A lobby robot's base plate lies too low for its castors, so each castor needs a raised seat above the plate. Positions are from the swivel axis, heights from the top of the base plate.

- Castor: 60 x 60 mm top plate, four 6.2 mm holes on a 48 mm square, top face 48 mm up.
- The castor hangs through a 116 mm wide well in the base plate, and swivels in a circle of 112 mm.
- The base plate has four M5 threads at 76 mm to either side of the well's centre line and 18 mm along it each way.
- Load: 480 N when the robot tips onto one castor, with the wheel's contact up to 24 mm off the axis in any direction.
- A round skirt of 242 mm inner radius surrounds the base; its centre is 182 mm from the swivel axis, along the well.
- A deck lies 128 mm up.
- Indoors, with wet mopping.
- 240 a year.

The seat has to bridge the swivelling castor and land on both sides of the well, so I bend a hat from one strip: 172 mm long, 64 mm wide and 120 mm between the legs, which leaves 4 mm each side of the swivel circle.

Thickness comes from the top between leg and castor bolts. With the contact 24 mm off centre, one leg takes 480 x 85.5 / 123 = 334 N. At the bolts, 37.5 mm in, that is 12.5 N m. The 64 mm strip less two 6.6 mm holes gives 164 MPa in 3 mm sheet. In 2 mm it would be about 370 MPa, beyond S235's 235.

Laser cutting makes the blank with its eight holes, and four bends finish it, with no tool of its own. Zinc plating deals with the mop water. The feet run 7 mm past their 5.5 mm holes.

The part in build123d (millimetres):

```python
"""Castor bracket."""

import math
from build123d import *

CLEAR = {3: 3.4, 4: 4.5, 5: 5.5, 6: 6.6}  # clearance holes
BRACKET_T = 3  # sheet thickness
CHASSIS_Z, CHASSIS_T = 25, 10
CHASSIS_TOP = CHASSIS_Z + CHASSIS_T
CASTOR_H = 83
CASTOR_BOLTS = 48
HAT_LENGTH, HAT_WIDTH, HAT_INSIDE = 172, 64, 120
HAT_SCREWS = (76, 18)
Y = Vector(0, 1, 0)
Z = Vector(0, 0, 1)
SIDES = (1, -1)  # the two faces of the sheet
CUT = Mode.SUBTRACT
STANDING = (Align.CENTER, Align.CENTER, Align.MIN)


def corners(x, y):
    return [(x, -y), (-x, -y), (-x, y), (x, y)]


def facing(at, way, across=None):
    """A place whose z points along way."""
    return Plane(origin=Vector(at), x_dir=across, z_dir=way).location


def rods(starts, way, d, length, mode=Mode.ADD):
    """Bosses, or holes, that run from each start along way."""
    with Locations(*[facing(start, way) for start in starts]):
        Cylinder(d / 2, length, align=STANDING, mode=mode)


def folded(middle, t):
    """The section of sheet whose middle line runs through the points, bent at an inside radius of one thickness."""
    points = [Vector(*p) for p in middle]
    ways = [(b - a).normalized() for a, b in zip(points, points[1:])]
    edges, ends = [], []
    for side in SIDES:
        shifts = [Z.cross(way) * side * t / 2 for way in ways]
        start = here = points[0] + shifts[0]
        for corner, before, after, shift, next_shift in zip(points[1:], ways, ways[1:], shifts, shifts[1:]):
            back = 1.5 * t * math.tan(math.radians(before.get_angle(after)) / 2)
            a, b = corner - before * back + shift, corner + after * back + next_shift
            edges += [Edge.make_line(here, a), Edge.make_tangent_arc(a, before, b)]
            here = b
        edges.append(Edge.make_line(here, points[-1] + shifts[-1]))
        ends.append((start, points[-1] + shifts[-1]))
    return Face(Wire.combine(edges + [Edge.make_line(a, b) for a, b in zip(*ends)])[0])


def strip_along_y(middle, t, ys):
    """Bent sheet with its middle line in x and z."""
    extrude(Plane.XZ.offset(-min(ys)) * folded(middle, t), abs(ys[1] - ys[0]), dir=Y)


leg, low, high = (HAT_INSIDE + BRACKET_T) / 2, BRACKET_T / 2, CASTOR_H - CHASSIS_TOP + BRACKET_T / 2
with BuildPart() as bracket:
    strip_along_y([(-HAT_LENGTH / 2, low), (-leg, low), (-leg, high), (leg, high), (leg, low), (HAT_LENGTH / 2, low)], BRACKET_T, (-HAT_WIDTH / 2, HAT_WIDTH / 2))
    rods(corners(*HAT_SCREWS), Z, CLEAR[5], BRACKET_T, CUT)
    rods(corners(CASTOR_BOLTS / 2, CASTOR_BOLTS / 2), Z, CLEAR[6], CASTOR_H, CUT)

result = bracket.part
```
